Two of these, face to face, keep the balls of a bearing apart. Datum: the plane through the ball centres, where the halves meet.

- Nine 12 mm balls, 40° apart on a 60 mm pitch circle.
- Nine rivets, midway between balls on the same circle: 1.5 mm shank, 2.6 mm head.
- Inner ring 52.3 mm outside, outer ring 68 mm bore. The cage should touch neither.
- Seals lie 7.8 mm from the datum over the ball circle, and 7.3 mm at 55 mm diameter.
- The cage turns at 600 rpm in grease, driven by the balls alone.
- 200,000 a year.

Load here is light and the number large, so each half is stamped from 1 mm DC01 strip: blanked, its pockets formed, then trimmed, pierced and tumbled to deburr it. Piercing after forming keeps the rivet holes round and in place; deburring comes last because the balls rub on the trimmed edges.

The pockets are spherical with a 6.2 mm radius, 0.2 mm clear of the ball. The ring runs from 53.5 to 66.5 mm diameter, 0.6 mm from the inner ring and 0.75 mm from the outer. The balls stop the cage after about 0.4 mm of sideways shift, so the rings stay untouched.

Pocket tops reach 7.2 mm, under the seals. The bends into the flats have a 2 mm inside radius, which leaves a flat about 3.1 mm long between pockets, just enough for the 2.6 mm rivet head. Rivet holes are 1.6 mm.

The part in build123d (millimetres):

```python
"""Cage half."""

from build123d import *

SPHERE_D, OUTER_W = 80, 21  # UC208
BALLS, BALL_D, PITCH_D = 9, 12, 60  # 29.5 kN dynamic and 18.1 kN static
CAGE_T, CAGE_BEND, POCKET_PLAY = 1, 2, 0.2
CAGE_W = 6.5
RIVET_HOLE = 1.6
POCKETS = PolarLocations(PITCH_D / 2, BALLS).locations
RIVETS = PolarLocations(PITCH_D / 2, BALLS, 180 / BALLS).locations
ON_FLOOR = (Align.CENTER, Align.CENTER, Align.MIN)


def pocketed_sheet(lift, diameter):
    """All that lies under a face of the cage: its underside at lift 0, its top at lift CAGE_T."""
    pocket, bend = BALL_D / 2 + POCKET_PLAY + lift, CAGE_BEND + CAGE_T - lift
    with BuildPart() as sheet:
        with Locations(POCKETS):
            Sphere(pocket, arc_size1=0, align=ON_FLOOR)
        with BuildSketch(Plane.XY.offset(lift)):
            Circle(diameter / 2)
        extrude(amount=-BALL_D - lift)
        fillet([e for w in sheet.faces().filter_by(Plane.XY).sort_by(Axis.Z)[-1].inner_wires() for e in w.edges()], bend)
    return sheet.part


top, underside = pocketed_sheet(CAGE_T, SPHERE_D), pocketed_sheet(0, SPHERE_D)
with BuildPart() as cage:
    with BuildSketch():
        Circle((PITCH_D + CAGE_W) / 2)
        Circle((PITCH_D - CAGE_W) / 2, mode=Mode.SUBTRACT)
        with Locations(RIVETS):
            Circle(RIVET_HOLE / 2, mode=Mode.SUBTRACT)
    extrude(amount=OUTER_W / 2, both=True)
    add(top, mode=Mode.INTERSECT)
    add(underside, mode=Mode.SUBTRACT)

result = cage.part
```
